This gear sits on the nose of a diesel engine's crankshaft and turns the camshaft, whose axis is 192 mm away, at half the crank's 1,500 rpm. The nose is 80 in diameter, with a parallel key 22 wide that stands 5 out of it; the gear is clamped lengthwise between a shoulder of the shaft and the belt pulley's hub, which are 26 apart. Valve timing must come out right whenever the gear is refitted. Each opening valve asks up to 11 N m of the camshaft, and the injection pump, driven from the same shaft, adds pulses that are still to be measured. The camshaft's gear will be cut to suit, and oil is sprayed into the case. Yearly need: 200.

Half speed at 192 mm between the shafts fixes the pitch diameter at 128. With module 4 that gives 32 teeth here and 64 on the camshaft, both whole numbers.

The pump's pulses are unknown, so I look for reserve. Every 100 N m on the camshaft puts 100 / 0.128 = 780 N on a tooth. Over a face of 26 that is about 780 / (26 × 4 × 0.36) = 21 MPa at its root, so there is plenty. 16MnCr5 allows a hard skin on the flanks over a tough core, and hobbing suits straight teeth at 200 a year.

The gear is a plain ring, 26 wide, because shoulder and pulley clamp its faces and it needs no hub. The keyway is 5.4 deep, which leaves at least 12 mm of steel under the teeth. One tooth stands exactly over the keyway, so the timing is right whenever that tooth meets the gap opposite the keyway of the camshaft's gear. Without a mark that tooth looks like any other, and a fitter who meshes the gears one tooth out sets the valves wrong by 360 / 32 = 11° of crank. So it has a dot, 2 across and 0.5 deep, on both ends, as the gear fits either way round. The dots lie on the pitch circle. I ask the designer of the camshaft's gear for the same dot on both ends of the two teeth beside its gap; the timing is right when one dot stands between two. Both ends of the bore have a 1 mm chamfer.

CAD program (build123d, mm):

```python
"""Crank gear."""

from math import acos, cos, degrees, radians, sin, tan
from build123d import *

NOSE_D = 80
GEAR_MODULE, CRANK_TEETH, CAM_TEETH, PUMP_TEETH = 4, 32, 64, 32
CAM_Z = GEAR_MODULE * (CRANK_TEETH + CAM_TEETH) / 2
PUMP_Z = CAM_Z + GEAR_MODULE * PUMP_TEETH
CAM_NOSE_D = 40
GEAR_X = (-474, -448)
PUMP_GEAR_X = (-448, -426)
CRANK_KEY = (22, 14, 70)
GEAR_KEY = (12, 8, 40)
KEYWAY, KEY_PLAY = {CRANK_KEY: (9, 5.4), GEAR_KEY: (5, 3.3)}, 0.02  # DIN 6885: depth in shaft and hub; play in the hub, JS9
KEYWAY_R = 0.5
TIMING_DOT = (2, 0.5)  # width and depth
HUB_KEY, CORE_KEY, EXCITER_KEY = (28, 16, 110), (32, 18, 280), (20, 12, 90)
KEYWAY |= {HUB_KEY: (10, 6.4), CORE_KEY: (11, 7.4), EXCITER_KEY: (7.5, 4.9)}
ADD = Mode.ADD
CUT = Mode.SUBTRACT


def polar(radius, angle):
    return radius * cos(radians(angle)), radius * sin(radians(angle))


def bent_line(points, radii, closed=False):
    """Straights through the points, with a tangent arc at each corner that has a radius."""
    points, corners, edges = [Vector(p) for p in points], [], []
    for k, (corner, radius) in enumerate(zip(points, radii)):
        if radius and (closed or 0 < k < len(points) - 1):
            back, on = (points[k - 1] - corner).normalized(), (points[(k + 1) % len(points)] - corner).normalized()
            half = acos(back.dot(on)) / 2
            corners.append((corner + back * (radius / tan(half)), corner + (back + on).normalized() * (radius / sin(half) - radius), corner + on * (radius / tan(half))))
        else:
            corners.append((corner,))
    for k, corner in enumerate(corners):
        if len(corner) == 3:
            edges.append(Edge.make_three_point_arc(*corner))
        following = corners[(k + 1) % len(corners)][0]
        if (closed or k < len(corners) - 1) and (following - corner[-1]).length > 1e-6:
            edges.append(Edge.make_line(corner[-1], following))
    return Wire(edges)


def outline(corners, radius=0):
    """A closed outline through corners (u, v) or (u, v, radius)."""
    return bent_line([c[:2] for c in corners], [c[2] if len(c) > 2 else radius for c in corners], closed=True)


def both_halves(corners):
    """The corners, then their mirror images across u = 0."""
    return [*corners, *[(-c[0], *c[1:]) for c in reversed(corners) if c[0]]]


def prism(axis, shape, start, end, mode=ADD, holes=()):
    """Extrudes an outline along X (drawn in y, z), Y (x, z) or Z (x, y)."""
    plane, way = {"X": (Plane.YZ, Vector(1, 0, 0)), "Y": (Plane.XZ, Vector(0, 1, 0)), "Z": (Plane.XY, Vector(0, 0, 1))}[axis]
    sketch = Face(shape if isinstance(shape, Wire) else outline(shape), list(holes))
    add(Solid.extrude(Pos(way * start) * plane.location * sketch, way * (end - start)), mode=mode)


def turned(axis, profile, at=(0, 0), mode=ADD):
    """Revolves corners (radius, along) or (radius, along, fillet) about an axis through the point."""
    frame = {"X": Pos(0, *at) * Rot(0, 90, 0), "Y": Pos(at[0], 0, at[1]) * Rot(-90, 0, 0), "Z": Pos(*at, 0)}[axis]
    add(frame * Solid.revolve(Plane.XZ.location * Face(outline(profile)), 360, Axis.Z), mode=mode)


def gear_outline(teeth, module, phase=0, backlash=0.3):
    """Involute teeth of 20 degrees, the first with its middle at the phase angle."""
    pitch = module * teeth / 2
    base, tip, root = pitch * cos(radians(20)), pitch + module, pitch - 1.25 * module
    involute = lambda r: degrees(tan(acos(base / r)) - acos(base / r))
    half = lambda r: 90 / teeth - degrees(backlash / 2 / pitch) + involute(pitch) - involute(max(r, base))
    flank, edges = (max(base, root), (max(base, root) + tip) / 2, tip), []
    for middle in [phase + 360 * k / teeth for k in range(teeth)]:
        for hand in (-1, 1):
            edges.append(Edge.make_three_point_arc(*[polar(r, middle + hand * half(r)) for r in flank]))
            if base > root:
                edges.append(Edge.make_line(*[polar(r, middle + hand * half(r)) for r in (root, base)]))
        edges.append(Edge.make_three_point_arc(*[polar(tip, middle + k * half(tip)) for k in (-1, 0, 1)]))
        edges.append(Edge.make_three_point_arc(*[polar(root, middle + a) for a in (half(root), 180 / teeth, 360 / teeth - half(root))]))
    return Wire(edges)


def keyway_section(key, bore):
    half = (key[0] + KEY_PLAY) / 2
    return outline(both_halves([(half, -half), (half, bore / 2 + KEYWAY[key][1], KEYWAY_R)]))


def keyway_in_bore(key, bore, start, end):
    prism("X", keyway_section(key, bore), start, end, CUT)


TIMING_GEARS = {"Crank gear": (CRANK_TEETH, GEAR_X, 0, NOSE_D, CRANK_KEY), "Cam gear": (CAM_TEETH, GEAR_X, CAM_Z, CAM_NOSE_D, GEAR_KEY),  # teeth, faces, height, bore, key
                "Pump drive gear": (PUMP_TEETH, PUMP_GEAR_X, CAM_Z, CAM_NOSE_D, GEAR_KEY), "Pump gear": (PUMP_TEETH, (PUMP_GEAR_X[0] + 2, PUMP_GEAR_X[1] - 2), PUMP_Z, CAM_NOSE_D, GEAR_KEY)}
name = "Crank gear"
phase = 90

teeth, (front, rear), _, bore, key = TIMING_GEARS[name]
with BuildPart() as gear:
    prism("X", gear_outline(teeth, GEAR_MODULE, phase), 0, rear - front)
    turned("X", [(0, 0), (bore / 2 + 1, 0), (bore / 2, 1), (bore / 2, rear - front - 1), (bore / 2 + 1, rear - front), (0, rear - front)], mode=CUT)
    keyway_in_bore(key, bore, 0, rear - front)
    across, deep = TIMING_DOT
    for start, end in ((0, deep), (rear - front - deep, rear - front)):  # on both ends of the tooth over the keyway
        turned("X", [(0, start), (across / 2, start), (across / 2, end), (0, end)], (0, GEAR_MODULE * teeth / 2), CUT)

result = gear.part
```
